- Carries an earth bar and a neutral bar beside a 690 V switch, on a steel plate. Datum: centre of its footprint; y along the bars, z out; mm.
- Both bars are 20 x 3. Earth: 126 long, fixed by 4.8 tapping screws at y ±33, cable clamps at ±54.5. Neutral: 61 long, fixed at y 0, clamps at ±22.
- Each clamp has two M5 screws, at x ±8.75. They reach 19.3 below a bar's underside and are tightened to 2 N·m from the front. All must stay accessible.
- The earth clamps' nut plates, 12.5 wide and 3 thick, with a collar 8 across and 2 deep under each screw hole, need a place to lie.
- At least 8 of air between neutral and earth metal.
- Plate holes at y ±54, for 4.2 screws from behind that reach 11 past the plate's face.
- Free width: x −24 to +27.
- 20,000 a year.

The bars are stacked on one centre line, with the long earth bar low and the short neutral bar above it. The earth clamps then lie beyond the neutral bar's ends, open to a screwdriver until a neutral cable passes over them. A thick one hides part of their screws, so earth is connected first.

Screw length sets the heights. The earth bar at z 36.5 puts its screw tips at 17.2, clear of the 14.5 mm high fixing posts. The neutral bar at z 69 puts its tips at 49.7, above the bridge that covers the earth bar up to z 46. That bridge keeps the two apart.

The earth bar slides in endways through a tunnel 20.6 mm wide. The neutral bar sits on a tower between two low cheeks that stop it turning. Small posts at each end form nests for the earth nut plates.

It is moulded in flame-retardant glass-filled polyamide, hollow from below with walls of about 2.5 mm. The tunnel opens into that hollow, so core and cavity form it between them without a slide.

CAD program (CadQuery, mm):

```python
"""Terminal support."""

import cadquery as cq

DRAFT = 0.6
PILOT_D = 3.5
BAR_W = 20
BAR_T = 3
PE_Z = 36.5
PE_CLAMP = 54.5
PE_SCREW = 33
N_Z = 69
SUPPORT_W, SUPPORT_L, BRIDGE_L, BRIDGE_Z, TOWER_L, FOOT_Y, FOOT_END, FOOT_T = 27, 93, 52, 46, 28, 54, 64, 3
NUT_W = 12.5
NUT_T = 3


def pad(width, y, start, end, x=(0,), r=0, draft=DRAFT):
    """A rectangle at each x, from y[0] to y[1] or y long about the middle."""
    y0, y1 = y if isinstance(y, tuple) else (-y / 2, y / 2)
    plan = cq.Sketch().push([(u, (y0 + y1) / 2) for u in x]).rect(width, y1 - y0)
    if r:
        plan = plan.reset().vertices().fillet(r).reset()
    return cq.Workplane("XY", origin=(0, 0, start)).placeSketch(plan).extrude(end - start, taper=draft)


def boss(d, start, end, at=((0, 0),), draft=DRAFT):
    return (
        cq.Workplane("XY", origin=(0, 0, start))
        .pushPoints(at)
        .circle(d / 2)
        .extrude(end - start, taper=draft)
    )


screws, feet = ([(0, s * y) for s in (-1, 1)] for y in (PE_SCREW, FOOT_Y))
support = (
    pad(SUPPORT_W, SUPPORT_L, 0, PE_Z, r=1.5, draft=1)
    .union(pad(SUPPORT_W - 1.5, BRIDGE_L, PE_Z, BRIDGE_Z))
    .union(pad(SUPPORT_W - 2, TOWER_L, BRIDGE_Z, N_Z))
    .union(pad(1.8, 18, N_Z, N_Z + BAR_T, x=(-BAR_W / 2 - 1.2, BAR_W / 2 + 1.2), draft=1))
    .union(pad(BAR_W, 2 * FOOT_END, 0, FOOT_T, r=3, draft=1))
)
for s in (-1, 1):  # a nest for each PE nut plate
    end = PE_CLAMP + NUT_W / 2 + 0.2
    support = support.union(
        pad(2.6, tuple(sorted((s * (SUPPORT_L / 2 - 2), s * (end + 1)))), FOOT_T, PE_Z - NUT_T - 0.2)
    ).union(pad(2.6, tuple(sorted((s * end, s * (end + 2.2)))), FOOT_T, PE_Z))

support = (
    support.cut(pad(SUPPORT_W - 5, SUPPORT_L - 5, 0, PE_Z - 2.5, draft=1))
    .cut(pad(BAR_W + 0.7, BRIDGE_L + 1, PE_Z - 2.5, PE_Z + BAR_T + 0.5))
    .cut(pad(BAR_W + 0.5, BRIDGE_L - 5, PE_Z + BAR_T + 0.5, BRIDGE_Z - 2.5))
    .cut(pad(BAR_W + 0.3, TOWER_L - 5, BRIDGE_Z - 2.5, N_Z - 2.5))
)
for z, at in ((PE_Z, screws), (N_Z, [(0, 0)])):
    support = support.union(boss(10, z - 2.5, z - 17, at)).cut(boss(4, z, z - 14.5, at))

# the finished block is screwed on from behind the plate
support = support.union(boss(9, FOOT_T, 14.5, feet)).cut(boss(PILOT_D, 0, 12.5, feet))

result = support
```
